Linemen hold a 10 kV earthing rod by its lower end, often in wet gloves. Design the handle.
- It fits the end of a round glass-epoxy tube, 30 mm outside, whose bore is already plugged flush with the end.
- It gives a gloved hand about 100 mm of length and is at most 40 mm thick there.
- Something must stop the hand from sliding up the rod. It stands at least 8 mm above the surface that the hand holds.
- Nothing reaches higher than 150 mm above the tube's end, because the tube above insulates the user.
- It stays on under a pull of 150 N, and the rod is stood on its end on stony ground.
- 15,000 a year.

A soft, weatherproof handle with a closed end suits compression-moulded EPDM. It is one cup, 125 mm long and 37 mm across, with a guard of 56 mm at the top. The guard stands 9.5 mm above the grip. A 6 mm blend joins the two, so the guard does not start from a sharp corner.

The bore is 29.4 mm, so the rubber stretches by 2% over the 30 mm tube and presses on the glue. Over 120 mm of tube, 150 N is only 0.013 MPa in the bond. A rounded mouth starts the tube. Pushing a closed cup over a plugged tube traps air, so a 2 mm hole through the floor lets it out.

The floor is 5 mm thick in the middle, to take the knocks of standing on stones. Its rounded edge leaves only about 1.6 mm over the tube's rim, so it will wear through there first. The wall is 3.8 mm. The mould parts round the guard's rim, away from the palm.

The model, in CadQuery:

```python
"""Grip. Its underside is at z = 0; the tube's end rests on the floor, at z = 5."""

import cadquery as cq

POLE_D = 30
GRIP_D, GRIP_L, GRIP_END_R = 37, 125, 11
GUARD_D, GUARD_T, GUARD_BLEND, GUARD_R = 56, 5, 6, 2
GRIP_FLOOR, GRIP_TIGHT, GRIP_LEAD, VENT_D = 5, 0.6, 1.5, 2  # stretched over the tube; the air leaves through the floor

bore, under = (POLE_D - GRIP_TIGHT) / 2, GRIP_L - GUARD_T
grip = (
    cq.Workplane("XZ")
    .moveTo(VENT_D / 2, 0)
    .lineTo(GRIP_D / 2 - GRIP_END_R, 0)
    .tangentArcPoint((GRIP_END_R, GRIP_END_R))
    .lineTo(GRIP_D / 2, under - GUARD_BLEND)
    .tangentArcPoint((GUARD_BLEND, GUARD_BLEND))
    .lineTo(GUARD_D / 2 - GUARD_R, under)
    .tangentArcPoint((GUARD_R, GUARD_R))
    .lineTo(GUARD_D / 2, GRIP_L - GUARD_R)
    .tangentArcPoint((-GUARD_R, GUARD_R))
    .lineTo(bore + GRIP_LEAD, GRIP_L)
    .tangentArcPoint((-GRIP_LEAD, -GRIP_LEAD))
    .lineTo(bore, GRIP_FLOOR)
    .lineTo(VENT_D / 2, GRIP_FLOOR)
    .close()
    .revolve(360, (0, 0, 0), (0, 1, 0))
)

result = grip
```
